A small rotary table for milling machines needs a Morse 2 socket at its centre. Hardened shanks go in and out daily, including tanged ones that reach 75 mm below the mouth.

Depths are from the table's face. The socket's mouth, 17.78 mm across and narrowing 0.05 mm per mm, lies flush with it. The cast iron table has a 24 H6 bore to 26 mm, in a solid platter. A 21 mm bore runs on to the spindle's end at 73 mm. The spindle is only 30 mm across, and a bearing ring must still slide on it between 47 and 59 mm. The machine table lies at 76 mm.

If a shank alone holds the work, it passes on up to 25 N m. Expect coolant, chips and oil. We need 1,500 a year.

Hardened shanks would score soft iron, so the socket is a separate sleeve of 16MnCr5, turned and case-hardened. It is ground inside and out in one holding, which keeps the taper true to the table.

Only the 26 mm head is pressed, 0.009 to 0.035 mm tight in the solid platter. Friction there must carry 25/0.012 = 2,080 N; the loosest fit is to be tested. The tail is 20.5 mm across and stands 0.25 mm clear all round, so it cannot swell the spindle under the bearing ring. It continues the taper to 66 mm, with a wall of 2 mm at its thinnest, just below the head.

The bore is open through for the tang, and a 75 mm shank clears the machine table by 1 mm. An error of 0.01 mm on the bore moves the shank 0.01/0.05 = 0.2 mm, so the bore is gauged after pressing.

The model, in FreeCAD:

```python
"""Taper sleeve."""

import FreeCAD as App
import Part
from FreeCAD import Vector

EDGE = 0.5
MORSE_D, MORSE_TAPER, SOCKET_L = 17.78, 0.05, 66  # Morse 2 socket
SOCKET_HEAD_D = 24
SOCKET_HEAD_L = 26
SOCKET_TAIL_D = 20.5
PRESS = 0.035


def barrel(d, z0, z1):
    """A round step of the piece."""
    return Part.makeCylinder(d / 2, z1 - z0, Vector(0, 0, z0))


def rims(shape, *places):
    """The round edges at these (diameter, height) places."""
    return [e for e in shape.Edges if isinstance(e.Curve, Part.Circle)
            and any(abs(2 * e.Curve.Radius - d) + abs(e.Curve.Center.z - z) < 0.001 for d, z in places)]


sleeve = barrel(SOCKET_TAIL_D, -SOCKET_L, -SOCKET_HEAD_L)
sleeve = sleeve.fuse(barrel(SOCKET_HEAD_D + PRESS, -SOCKET_HEAD_L, 0)).removeSplitter()
sleeve = sleeve.cut(Part.makeCone((MORSE_D - MORSE_TAPER * SOCKET_L) / 2, MORSE_D / 2, SOCKET_L,
                                  Vector(0, 0, -SOCKET_L)))
sleeve = sleeve.makeChamfer(EDGE, rims(sleeve, (SOCKET_HEAD_D + PRESS, 0), (SOCKET_HEAD_D + PRESS, -SOCKET_HEAD_L),
                                       (SOCKET_TAIL_D, -SOCKET_L)))

result = sleeve
Part.show(result)
```
